- Holds a tail lamp at the rear edge of a forklift's roof and shields it from above.
- Datum: the middle of the rear face of a steel cross tube, 40 mm high with corners rounded to 8 mm, under the roof's edge.
- The lamp is 204 mm wide and 56 mm high and weighs 0.25 kg. Its top face lies 63 mm above the datum. Its body starts 6 mm behind the tube and its lens ends 54 mm behind.
- Two M6 threads in the lamp's top, 140 mm apart and 30 mm behind the tube.
- The lamp's lead comes in from below, and its lens must stay open to the rear.
- Rain, falling scraps and constant vibration.
- Two on each truck, 600 a year.

One bent strip can be both bracket and roof for the lamp. It is 3 mm S235, cut flat, bent once to a right angle and welded to the tube.

The upright leg starts 12 mm below the datum, where the tube's lower corner begins, so it lies on the whole 24 mm flat of the rear face for the weld. It then rises past the roof's edge to the top flange, whose underside is at the lamp's 63 mm. The leg's 3 mm leaves another 3 mm before the lamp's body.

The flange reaches 68 mm back, 14 mm beyond the lens, and at 220 mm long it covers the lamp by 8 mm at each end. Two 6.6 mm holes take the lamp's screws from above. Below and behind, the lamp stays open.

Strength does not decide the thickness: a 10 g shock puts 25 N from the lamp and 33 N from its own weight on the flange, about 6 MPa at the bend.

The part in OpenSCAD (millimetres):

```openscad
// Visor. Over a tail lamp: a strip with a leg that is welded behind the roof tie.

$fn = 96;
eps = 0.01;

CLEAR_6 = 6.6;  // clearance hole for M6

VISOR_H = 66;
VISOR_SCREWS = [[-70, -30], [70, -30]];
VISOR_L = 220;
strip = 68;
leg_end = -12;
t = 3;
bend = 3;  // inside radius

// Points of an arc about a centre, from one angle to another.
function arc(about, r, from, to, steps = $fn / 4) =
    [for (k = [0:steps])
        let (angle = from + (to - from) * k / steps)
        about + r * [cos(angle), sin(angle)]];

// The section of bent sheet: (y, z).
module band() {
    middle = [-t - bend, VISOR_H - t - bend];
    polygon(concat(
        [[-strip, VISOR_H]],
        arc(middle, bend + t, 90, 0),
        [[0, leg_end], [-t, leg_end]],
        arc(middle, bend, 0, 90),
        [[-strip, VISOR_H - t]]
    ));
}

// Holes right through the strip.
module holes(d, points) {
    for (p = points)
        translate([p[0], p[1], VISOR_H - t - eps])
            cylinder(d = d, h = t + 2 * eps);
}

module visor() {
    difference() {
        translate([-VISOR_L / 2, 0, 0])
            rotate([90, 0, 90])
                linear_extrude(VISOR_L)
                    band();
        holes(CLEAR_6, VISOR_SCREWS);
    }
}

visor();
```
